Needed: the piece that ties one side of a foam float to the frame of an underwater vehicle. There are two sides, so 20 a year.

All positions are from the vehicle's centre, x outward and y fore and aft. The float rests on the frame, and this piece lies let into the float's underside. Four M6 screws come down through the float at x = 361, y = ±115 and ±350, and must find their threads here. The frame offers two upright plates, 20 mm thick, at y = ±115. They end at x = 350, and each takes an M8 screw from above at x = 322.

The float has round openings of 170 mm at x = 255, y = ±222, and a hollow that begins at x = 385. Stay between them.

In water the float pulls up with about 275 N on each side, shared by the four screws. The piece stays in sea water for years.

The four M6 screws lie in one line, so the body is a straight strip 730 mm long and 30 mm wide. Its inner edge at x = 346 passes the openings, which reach x = 340, and its outer edge at 376 stays clear of the hollow. The frame's M8 screws sit further in, so two ears reach inward to them, with 5 mm radii at their roots.

It is laser cut from 316 sheet, tapped and passivated. A flat profile needs nothing more.

The outer screws hang 235 mm beyond the inner ones, which sit at the ears. With 69 N on each, the moment is 69 × 235 = 16.2 N m. The strip between the ears carries all of it on 30 × 6² / 6 = 180 mm³, so the stress is 90 MPa. Sheet of 4 mm would reach 203 MPa, right at yield. The 6 mm also gives each M6 thread six full pitches, so no loose nuts are needed under the float.

The model, in build123d:

```python
"""Float rail."""

from functools import cache
from typing import NamedTuple
from build123d import *

FLOAT_BOLT_X = 361
FLOAT_BOLT_Y = (-350, -115, 115, 350)
FLOAT_RAIL_W = 30
FLOAT_RAIL_T = 6
FLOAT_RAIL_SCREW = 322
PLATE = 20
WING_Y = 115
PITCH = {1.6: 0.35, 2: 0.4, 2.5: 0.45, 3: 0.5, 4: 0.7, 5: 0.8, 6: 1, 8: 1.25, 10: 1.5}
CLEARANCE = {1.6: 1.8, 2: 2.4, 2.5: 2.9, 3: 3.4, 4: 4.5, 5: 5.5, 6: 6.6, 8: 9, 10: 11}
FINE = 1.5  # pitch of any thread that PITCH doesn't list; this piece has none
Z = Vector(0, 0, 1)


def at(origin, z=Z, x=None):
    return Location(Plane(origin, x_dir=x, z_dir=z))


class Drilled(NamedTuple):
    at: Vector
    along: Vector
    d: float
    depth: float
    through: bool = True
    pitch: float = 0  # of a tapped hole
    reamed: bool = False
    bore: tuple = (0, 0)  # a counterbore's diameter and depth
    coned: bool = False  # the counterbore ends in a drill's point

    @property
    def core(self):
        """Diameter and depth of the drilling: a blind thread has three pitches of room under it."""
        return round((self.d - self.pitch) * 20) / 20, self.depth + (0 if self.through else 3 * self.pitch)

    def seat(self, lift=0):
        """Where a screw's head bears, lift above the counterbore's floor."""
        return at(self.at + self.along * (self.bore[1] - lift), -self.along)


def hole(point, along, d, depth, through=True, **more):
    return Drilled(Vector(point), Vector(along).normalized(), d, depth, through, **more)


def clear(point, along, m, depth, **more):
    return hole(point, along, CLEARANCE[m], depth, **more)


def tapped(point, along, m, depth, through=False):
    return hole(point, along, m, depth, through, pitch=PITCH.get(m, FINE))


def drill(holes):
    """Takes the holes out of the part that is being built."""
    tools = []
    for h in holes:
        (core, deep), (wide, sunk) = h.core, h.bore
        steps = [(wide / 2, -1), (wide / 2, sunk), (h.d / 2, sunk + 0.3 * (wide - h.d) * h.coned)] if wide else [(h.d / 2, -1)]
        steps += [(h.d / 2, h.depth), (0, h.depth)] if h.through else [(h.d / 2, h.depth), (core / 2, h.depth), (core / 2, deep), (0, deep + 0.3 * core)]
        wire = Wire.make_polygon([(r, 0, z) for r, z in dict.fromkeys([(0, -1), *steps])])
        tools.append(Solid.revolve(Face(wire), 360, Axis.Z).moved(at(h.at, h.along)))
    add(tools, mode=Mode.SUBTRACT)


def through_plate(points, m, t=PLATE, tap=False):
    return [tapped((*p, t), -Z, m, t, True) if tap else clear((*p, t), -Z, m, t) for p in points]


def float_rail_flat(room=0):
    with BuildSketch() as flat:
        with Locations((FLOAT_BOLT_X, 0)):
            SlotCenterToCenter(2 * FLOAT_BOLT_Y[-1], FLOAT_RAIL_W + 2 * room, rotation=90)
        with Locations(*[((FLOAT_BOLT_X + FLOAT_RAIL_SCREW) / 2, s * WING_Y) for s in (-1, 1)]):  # ears that reach the frame's upright plates
            SlotCenterToCenter(FLOAT_BOLT_X - FLOAT_RAIL_SCREW - 4, FLOAT_RAIL_W + 2 * room)
        fillet([v for v in flat.vertices() if abs(v.X - FLOAT_BOLT_X + FLOAT_RAIL_W / 2 + room) < 0.01 and abs(v.Y) < 2 * WING_Y], 5 - room)
    return flat.sketch


FLOAT_RAIL_HOLES = through_plate([(FLOAT_BOLT_X, y) for y in FLOAT_BOLT_Y], 6, FLOAT_RAIL_T, tap=True) + through_plate([(FLOAT_RAIL_SCREW, s * WING_Y) for s in (-1, 1)], 8, FLOAT_RAIL_T)


@cache
def make_float_rail():
    with BuildPart() as rail:
        extrude(float_rail_flat(), FLOAT_RAIL_T)
        drill(FLOAT_RAIL_HOLES)
    return rail.part


result = make_float_rail()
```
